Lower half of a tape cartridge's case. Datum: reel axis at the seam; +x right, +y front, z up; mm.

- Outside: 102 × 105.4, underside z −10.75. Stacking feet at x −25.3 and 23.1, both ends, 0.2 high.
- Reel: Ø96.6, Ø39 teeth below; rests at z −8.45 under 4.4 N; drive hole Ø40.
- Drive: Ø3.6 hole (32.5,42), slot (−42,42), 2.7 deep; Ø3 feeler (−43.1,−46.4).
- Gripper: side notches at y −37.5 and −27, 6 wide, 4 deep, 7 high.
- Leader pin: axis (42,46.8), Ø3 heads to z ±9.5, leaves along +x. Spring: Ø0.6 wire, eye (24,47.5), knee (29.3,49.7).
- Door: x 47.7–49.1, z ±9.5, 21 long, slides 17 back from the front wall. Lip at its front end 1.5 long, z ±8, out to x 50.8. Spring Ø3, x 45.8, seat y 23, on the door's Ø1.6 rod, which reaches y 18.5 when open.
- Write-protect slider: 16.4 × 6, left end x −49.1, outer face y −50.4, travel 4.2; detent nose at x −36.1, down to z −9.2; rear window 7.2 × 9 from x −44.5.
- Memory board: 20 × 10 × 0.8, 45° with its lower edge to the front, at (39.1,−46.9,−4.2).
- Rear label: 79 × 17, x 5.2.
- Upper shell: Ø4.4 posts reach z −1 at (±40,−38), (−31,46), (40.5,33.5); 2 × 8 screws from below.

1,000,000 a year; 1 m drop.

The drop calls for a tough plastic, and the volume for a mould: PC, injection moulded, with a slide for the rear recess and window. Side walls are 1.5 mm and the floor 2 mm, with draft so that the shell leaves the tool.

The reel rests on a 0.3 mm rim round the drive hole, so it touches nowhere else on the floor. Three short curved walls at 49 mm radius stand round it with 0.7 mm to spare. The tape port runs out to the seam, which saves a second slide.

A 0.7 mm tongue, 1 mm high, laps the seam against dust and locates the upper shell. Each screw boss takes 1 mm of the upper post, so the screws don't carry side loads.

The pin's seat is cut into the floor and raised by low walls, open towards the port. Its spring lies in a bed 0.3 mm deep, level with the middle of the pin's head. The peg is heat-staked over the spring's eye. Sloping cradles hold the memory board at 45°.

The part in CadQuery (millimetres):

```python
"""Lower shell."""

import cadquery as cq
from math import asin, cos, degrees, radians, sin, tan

WIDTH, LENGTH, HEIGHT = 102, 105.4, 21.5  # ECMA-319 case: slides into the drive's throat and the magazine's slot
WALL, FLOOR, RIB, CORNER_R, EDGE_R, ROOT_R = 1.5, 2, 1.2, 1.5, 0.6, 0.4
DRAFT, FINE_DRAFT, PLAY = 1, 0.6, 0.2
HALF, SIDE, END = HEIGHT / 2, WIDTH / 2, LENGTH / 2
DEEP = HALF - FLOOR  # seam to floor
LEAN = DEEP * tan(radians(DRAFT))
IN_SIDE, IN_END = SIDE - WALL - LEAN, END - WALL - LEAN  # inner faces, at the floor
STACK_X = (-25.3, 23.1)
STACK_W = 6.8
STACK_L = 3.8
FOOT = 0.2  # stacking feet, within the format's 21.5 +- 0.25
LAP_T = 0.7
LAP_H = 1
LOW_H = 0.7
LABEL_X = 5.2
LABEL_R = 1.2
RECESS_W, RECESS_H, RECESS = 79.2, 18.3, 0.4  # takes the format's 79 x 17 barcode label
RECESS_Y, IN_REAR = RECESS - END, IN_END - RECESS  # the rear wall is thicker by the recess
WINDOW_X, WINDOW_W, WINDOW_H, BEVEL = -44.5, 7.2, 9, 0.8
SCREWS = [(-40, -38), (40, -38), (-31, 46), (40.5, 33.5)]
SCREW_D = 2
SCREW_Z = -2.5
HEAD_D = 3.8
POST_D, BOSS_D, SPIGOT = 4.4, 7, 1
FENCE_R, FENCE_T, FENCES = 49, 1.5, [(212, 235), (310, 328), (113, 138)]  # curved walls round the reel
DRIVE_HOLE_D, SEAT_H = 40, 0.3  # for the LTO drive's spindle
NOTCH_Y, NOTCH_W, NOTCH_DEEP, NOTCH_H = (-37.5, -27), 6, 4, 7  # for LTO gripper and loader
DATUM_HOLE, DATUM_SLOT, DATUM_D, DATUM_H = (32.5, 42), (-42, 42), 3.6, 2.7  # for the LTO drive's pins; the tape runs over them
HUB_R = 22
PIN_L = 19
PIN_HEAD_D = 3
PIN_X = 42
PIN_Y = 46.8
GROOVE_Z, SEAT_R, SEAT_LEAD = PIN_L / 2 + PLAY, (PIN_HEAD_D + PLAY) / 2, 0.3
PEG = (24, 47.5)
PEG_D = 2
WIRE_D = 0.6
BED, BED_MARGIN, BED_END = 0.3, 2.1, 47  # each pin spring lies sunk in its floor, to bear on the middle of the pin's head
BED_Z = DEEP + BED  # from the seam
STAKE_D, STAKE_H = 3.2, 0.5  # the peg is heat-staked over the eye
KNEE_X, KNEE_Y = PEG[0] + 5.3, PEG[1] + 2.2  # where the arm bears on its rib
DOOR_X, DOOR_T, DOOR_L, DOOR_TRAVEL, LIP_L, PORT_H = 47.7, 1.4, 21, 17, 1.5, 16.6
SILL_LEAD = 0.5
PORT_Y = IN_END - LIP_L - DOOR_TRAVEL
ROD_X = 45.8
ROD_D = 1.6
LUG_Y = 49.5
SEAT_Y = 23
TROUGH_L = 9
DOOR_SPRING = {"wire": 0.25, "outer": 3, "active_coils": 27, "free_length": 33, "fitted_length": LUG_Y - SEAT_Y}
TROUGH_R = 1.1 * DOOR_SPRING["outer"] / 2
SLIDER_X, SLIDER_Y, SLIDER_W, SLIDER_T, SLIDER_TRAVEL = -49.1, PLAY - IN_REAR, 16.4, 2, 4.2
HOLLOW_DEEP = 4.8
ARM_ROOT = 3.6
NOSE_X = 13
NOSE_H = 0.45
SLIDER_DEEP = HOLLOW_DEEP + RIB
SENSE_D, SENSE = 3, (SLIDER_X + ARM_ROOT / 2 + SLIDER_TRAVEL, SLIDER_Y + (SLIDER_T + SLIDER_DEEP) / 2)  # for the LTO drive's write-protect feeler
TAG_L, TAG_W, TAG_T, TAG_TILT, TAG_X, TAG_Y = 20, 10, 0.8, 45, 39.1, -46.9
TAG_PLANE = cq.Plane(
    origin=(TAG_X, TAG_Y, -0.1 - (TAG_W / 2 + TAG_T) * sin(radians(TAG_TILT))),
    xDir=(1, 0, 0),
    normal=(0, sin(radians(TAG_TILT)), cos(radians(TAG_TILT))),
)
TAG_RIBS = (TAG_X - 7.5, TAG_X + 7.5)


def block(x0, x1, y0, y1, z, height, taper=0):
    """A rectangle by its edges, extruded from z."""
    middle = ((x0 + x1) / 2, (y0 + y1) / 2, z)
    return cq.Workplane("XY", origin=middle).rect(x1 - x0, y1 - y0).extrude(height, taper=taper)


def sector(r0, r1, start, end, z, inset=0):
    """The outline of a part of a ring, between two angles, drawn in by the inset on all sides."""
    r0, r1 = r0 + inset, r1 - inset

    def at(r, angle):
        return r * cos(radians(angle)), r * sin(radians(angle))

    turn0, turn1 = degrees(asin(inset / r0)), degrees(asin(inset / r1))
    middle = (start + end) / 2
    return (
        cq.Workplane("XY", origin=(0, 0, z))
        .moveTo(*at(r0, start + turn0))
        .lineTo(*at(r1, start + turn1))
        .threePointArc(at(r1, middle), at(r1, end - turn1))
        .lineTo(*at(r0, end - turn0))
        .threePointArc(at(r0, middle), at(r0, start + turn0))
        .close()
        .val()
    )


def room(height, grow=0, taper=0):
    """The inside of the case, extruded from the seam."""
    outline = (
        cq.Sketch()
        .rect(WIDTH - 2 * (WALL - grow), LENGTH - RECESS - 2 * (WALL - grow))
        .vertices()
        .fillet(0.7 + grow)
    )
    return cq.Workplane("XY", origin=(0, RECESS / 2, 0)).placeSketch(outline).extrude(height, taper=taper)


def port(height, taper=0):
    """The tape port, open to the front for the drive's door finger, extruded from the seam."""
    return block(DOOR_X + DOOR_T - 0.4, SIDE + 1, PORT_Y, END + 1, 0, height, taper)


def case_half():
    """The outside of either shell, from the seam down."""
    outline = cq.Sketch().rect(WIDTH, LENGTH).vertices().fillet(CORNER_R)
    return (
        cq.Workplane("XY")
        .placeSketch(outline)
        .extrude(-HALF, taper=DRAFT)
        .faces("<Z")
        .edges()
        .fillet(EDGE_R)
    )


def rear_openings():
    """Label recess and slider window, both across the seam."""
    recess = (
        cq.Workplane("XZ", origin=(LABEL_X, RECESS_Y, 0))
        .rect(RECESS_W, RECESS_H)
        .extrude(HALF)
        .edges("|Y")
        .fillet(LABEL_R + 0.4)
    )
    window_middle = WINDOW_X + WINDOW_W / 2
    window = (
        cq.Workplane("XZ", origin=(window_middle, -IN_REAR, 0))
        .rect(WINDOW_W, WINDOW_H)
        .extrude(END - IN_REAR)
    )
    bevel = (  # the bevel lets a nail in beside the thumb rib
        cq.Workplane("XZ", origin=(window_middle, -END, 0))
        .rect(WINDOW_W + 2 * BEVEL, WINDOW_H + 2 * BEVEL)
        .extrude(-BEVEL, taper=45)
    )
    return recess.union(window.union(bevel))


def shell():
    """What both shells share, lying as the lower one."""
    part = case_half().cut(room(-DEEP, taper=DRAFT).faces("<Z").edges().fillet(ROOT_R))

    # curved walls round the reel, and the slider's compartment
    right, back = SLIDER_X + SLIDER_W + SLIDER_TRAVEL, SLIDER_Y + SLIDER_DEEP + PLAY
    compartment = (
        cq.Workplane("XY", origin=(0, 0, -DEEP))
        .polyline([
            (WALL / 2 - SIDE, back),
            (right, back),
            (right, -IN_END),
            (right + RIB, -IN_END),
            (right + RIB, back + RIB),
            (WALL / 2 - SIDE, back + RIB),
        ])
        .close()
        .extrude(DEEP - PLAY, taper=FINE_DRAFT)
    )
    part = part.union(compartment)
    fence_lean = (DEEP - PLAY) * tan(radians(FINE_DRAFT))
    for start, end in FENCES:
        foot = sector(FENCE_R, FENCE_R + FENCE_T, start, end, -DEEP)
        top = sector(FENCE_R, FENCE_R + FENCE_T, start, end, -PLAY, fence_lean)
        part = part.union(cq.Workplane(obj=cq.Solid.makeLoft([foot, top], True)))
    part = part.cut(rear_openings())

    # tape port
    part = part.cut(port(-PORT_H / 2, FINE_DRAFT))

    # door spring's seat and trough, whose lip keeps the coils out of the door's track
    part = (
        part
        .union(block(ROD_X - TROUGH_R, DOOR_X - PLAY, SEAT_Y - 1.4, SEAT_Y, -DEEP, DEEP, FINE_DRAFT))
        .union(block(ROD_X - TROUGH_R - 1.4, ROD_X - TROUGH_R, SEAT_Y + RIB, SEAT_Y + TROUGH_L - 3, -DEEP, DEEP, FINE_DRAFT))
        .union(block(ROD_X + PLAY, DOOR_X - PLAY, SEAT_Y - 1, SEAT_Y + TROUGH_L, -DEEP, DEEP - ROD_D / 2 - PLAY, FINE_DRAFT))
        .cut(cq.Workplane("XZ", origin=(ROD_X, SEAT_Y, 0)).circle(TROUGH_R).extrude(-TROUGH_L))
        .cut(cq.Workplane("XY", origin=(ROD_X + 1, SEAT_Y - 1, 0)).box(ROD_D + 2 * PLAY + 2, 2.2, ROD_D + 2 * PLAY))
    )

    # the pin spring's bed, round at the root of the front wall
    part = part.cut(
        block(PEG[0] - BED_MARGIN, BED_END, PEG[1] - BED_MARGIN, IN_END, -BED_Z, BED + ROOT_R)
        .faces("<Z")
        .edges(">Y")
        .fillet(ROOT_R)
    )

    # low walls along the door and round the pin's head, with a lead-in; without the pin, the spring's arm rests
    # on their front, clear of the head's flat end, so that the head's chamfer pushes it aside as the case is closed
    rest = (
        cq.Workplane("XY", origin=(PIN_X, PIN_Y, -BED_Z))
        .polyline([(-2.8, -1), (-0.3, -1), (-0.3, 1.9), (-0.9, 2.4), (-2.8, 2.4)])
        .close()
        .extrude(BED + LOW_H)
    )
    lead_in = cq.Solid.makeCone(
        SEAT_R, SEAT_R + SEAT_LEAD, SEAT_LEAD, cq.Vector(PIN_X, PIN_Y, LOW_H - SEAT_LEAD - DEEP)
    )
    part = (
        part
        .union(block(DOOR_X - PLAY - RIB, DOOR_X - PLAY, SEAT_Y - 1, PIN_Y - 2, -BED_Z, BED + LOW_H))
        .union(block(PIN_X - 2.8, DOOR_X - PLAY, PIN_Y - 2.8, PIN_Y - 1, -BED_Z, BED + LOW_H))
        .union(rest)
        .cut(lead_in)
    )

    # the pin spring's peg, and the rib that backs its arm
    part = (
        part
        .union(block(KNEE_X - RIB, KNEE_X, KNEE_Y + WIRE_D / 2, IN_END + WALL / 2, -BED_Z, WIRE_D + STAKE_H))
        .union(cq.Workplane("XY", origin=(*PEG, -BED_Z)).circle(PEG_D / 2).extrude(WIRE_D + STAKE_H))
        .union(cq.Workplane("XY", origin=(*PEG, WIRE_D - BED_Z)).circle(STAKE_D / 2).extrude(STAKE_H))
    )

    # door groove, and the pin's groove with its funnel, chamfered where the closing door meets it
    pin_seat = cq.Workplane("XY", origin=(PIN_X, PIN_Y, -GROOVE_Z)).circle(SEAT_R).extrude(2)
    funnel = (
        cq.Workplane("XY", origin=(PIN_X, PIN_Y, -GROOVE_Z))
        .polyline([(0, -SEAT_R), (4, -SEAT_R), (10, -SEAT_R - 1), (10, SEAT_R + 1), (4, SEAT_R), (0, SEAT_R)])
        .close()
        .extrude(2)
    )
    sill = (
        cq.Workplane("XY", origin=(IN_SIDE, PIN_Y + SEAT_R + (IN_SIDE - PIN_X - 4) / 6, -GROOVE_Z))
        .polygon(4, 2 * SILL_LEAD)
        .extrude(2)
    )
    part = (
        part
        .cut(block(DOOR_X - PLAY, IN_SIDE, IN_END - DOOR_L - DOOR_TRAVEL - 1, IN_END, -GROOVE_Z, 2))
        .cut(pin_seat)
        .cut(funnel)
        .cut(sill)
    )

    # detent notches for the slider's two positions
    detents = (
        cq.Workplane("XZ", origin=(0, -IN_REAR, 0))
        .pushPoints([(SLIDER_X + NOSE_X + x, -DEEP) for x in (0, SLIDER_TRAVEL)])
        .polygon(4, 2 * (NOSE_H + 0.1))
        .extrude(-SLIDER_T - 4 * PLAY)
    )
    return part.cut(detents)


def underside_pockets(wall=0):
    # Gripper notches, locating hole and slot, and screw wells; with wall, the housings round them
    rise = wall - FLOOR if wall else 0
    notch_in, notch_out = SIDE - NOTCH_DEEP - wall, SIDE - WALL / 2 if wall else SIDE + 1
    datum_d = DATUM_D + 2 * wall
    datum_h = DATUM_H + (HALF - GROOVE_Z - FLOOR if wall else 0)
    return (
        cq.Workplane("XY", origin=(0, 0, -DEEP if wall else -HALF))
        .pushPoints([(s * (notch_in + notch_out) / 2, y) for s in (-1, 1) for y in NOTCH_Y])
        .rect(notch_out - notch_in, NOTCH_W + 2 * wall)
        .extrude(NOTCH_H + rise, taper=DRAFT)
        .pushPoints([DATUM_HOLE])
        .circle(datum_d / 2)
        .extrude(datum_h, taper=DRAFT)
        .pushPoints([DATUM_SLOT])
        .slot2D(1 + datum_d, datum_d)
        .extrude(datum_h, taper=DRAFT)
        .pushPoints(SCREWS)
        .circle(BOSS_D / 2 if wall else HEAD_D / 2 + 0.35)
        .extrude(DEEP if wall else HALF + SCREW_Z, taper=DRAFT)
    )


tongue = (  # laps the seam all round, but for port and window
    room(LAP_H, LAP_T, 5 * DRAFT)
    .cut(room(LAP_H))
    .cut(port(LAP_H))
    .cut(block(WINDOW_X, WINDOW_X + WINDOW_W, -END, 0, 0, LAP_H))
)
part = shell().union(tongue)

# the slider's left stop, and the feeler's hole under it
part = part.union(
    block(WALL / 2 - SIDE, SLIDER_X, -IN_END, SLIDER_Y + SLIDER_DEEP + RIB, -DEEP, DEEP / 2)
).cut(cq.Workplane("XY", origin=(*SENSE, -DEEP)).circle(SENSE_D / 2).extrude(-FLOOR))

# end stop and two cradles for the tag
for x in (TAG_X - TAG_L / 2 - PLAY - RIB / 2, *TAG_RIBS):
    part = part.union(
        block(x - RIB / 2, x + RIB / 2, -IN_END - WALL / 2, NOTCH_Y[0] - NOTCH_W / 2 - 1, -DEEP, 0.7 * DEEP, FINE_DRAFT)
    )
part = part.cut(cq.Workplane(TAG_PLANE).box(TAG_L, TAG_W, 6, centered=(True, True, False)))
part = part.union(underside_pockets(WALL)).cut(underside_pockets())

# screw holes, with seats for the upper shell's posts
part = (
    part.copyWorkplane(cq.Workplane("XY"))
    .pushPoints(SCREWS)
    .cboreHole(SCREW_D + 0.3, POST_D + 0.2, SPIGOT, depth=-SCREW_Z)
)

# drive hole, with the rim on which the reel rests
part = part.union(
    cq.Workplane("XY", origin=(0, 0, -DEEP)).circle(HUB_R + 0.5).extrude(SEAT_H)
).cut(cq.Workplane("XY", origin=(0, 0, -DEEP)).circle(DRIVE_HOLE_D / 2).extrude(HEIGHT / 2, both=True))

# stacking feet, sloped to ride over a slot's sill
feet = (
    cq.Workplane("XY", origin=(0, 0, -HALF))
    .pushPoints([(x, s * (END - STACK_L / 2 - 0.3)) for x in STACK_X for s in (-1, 1)])
    .rect(STACK_W - 0.8, STACK_L - 1.4)
    .extrude(-FOOT, taper=45)
)

result = part.union(feet)
```
